The hub of each rover arm is a cup that a flat cap closes. In some hubs a cable bends inside the cup and needs more height than the cup has. A ring between hub and cap must provide it.

- Hub: flat face 88 mm across, cup 47 mm across, three M2.5 threads on a 53 mm circle, 5 mm deep.
- Cap: 60 mm across and 3 mm thick, with a spigot of 46.8 mm that reaches 2 mm down. It is held by countersunk M2.5 x 12 screws, which should have 4 mm of thread.
- The cable's bend comes to 0.8 mm below the hub's face. Keep 3 mm free between it and the spigot.
- Load: only the clamping of the three screws.
- Outdoors, in rain and mud.
- Four in each rover, so 160 a year.

Two numbers set the height. The spigot's 2 mm plus 3 mm of free room, less the 0.8 mm already there, ask for at least 4.2 mm. The 12 mm screws, less 3 mm of cap and 4 mm of thread, allow at most 5. The ring is 5 mm high.

The bore is 47 mm, like the cup, so the cap's spigot centres in it with 0.2 mm of play. Outside it measures 65 mm, which frames the cap with a 2.5 mm step. Three 2.9 mm holes on the 53 mm circle pass the screws and leave 1.5 mm of wall to the bore.

Acetal suits it: the load is small, and it needs no coating against rain. The ring is turned from tube, parted off, faced and drilled. The outer edge has a 1 mm chamfer, and the bore has a lead-in for the spigot.

The model, in build123d:

```python
"""Hub ring. It stands on the hub's face, which lies at z = 37 here; the cap goes on top, at z = 42."""

from build123d import *

CLEAR = {2.2: 2.7, 2.5: 2.9, 2.9: 3.3, 3: 3.4, 3.5: 4.0, 4: 4.5}
LEAD = 0.5  # lead-in chamfer of seats and spigots
ARM_OUT = 37
CUP_D = 47
HUB_RING_D = 65
HUB_RING_T = 5
HUB_CAP_PCD = 53
HUB_CAP_SCREWS = 3
HUB_CAP_TURN = 60
DOWN = (Align.CENTER, Align.CENTER, Align.MAX)


def circle_of(pcd, count, turn=0, z=0):
    """Evenly spaced places on a pitch circle."""
    return [Rot(0, 0, turn + 360 * k / count) * Pos(pcd / 2, 0, z) for k in range(count)]


def drilled(places, d, depth):
    """Plain holes, down from each place."""
    with Locations(*places):
        Cylinder(d / 2, depth, align=DOWN, mode=Mode.SUBTRACT)


def turned(*corners, mode=Mode.ADD):
    """Revolves a half section about z. A corner is (diameter, z), or (diameter, z, chamfer)."""
    with BuildSketch(Plane.XZ) as half:
        Polygon(*[(c[0] / 2, c[1]) for c in corners], align=None)
        for d, z, size in (c for c in corners if len(c) > 2):
            chamfer(half.vertices().sort_by_distance((d / 2, z, 0))[0], size)
    revolve(half.sketch, Axis.Z, mode=mode)


def hub_cap_screws(z):
    return circle_of(HUB_CAP_PCD, HUB_CAP_SCREWS, HUB_CAP_TURN, z)


def hub_ring_section():
    top = ARM_OUT + HUB_RING_T
    return [(CUP_D, ARM_OUT), (HUB_RING_D, ARM_OUT), (HUB_RING_D, top, 1), (CUP_D, top, LEAD)]


with BuildPart() as part:
    turned(*hub_ring_section())
    drilled(hub_cap_screws(ARM_OUT + HUB_RING_T), CLEAR[2.5], HUB_RING_T)

result = part.part
```
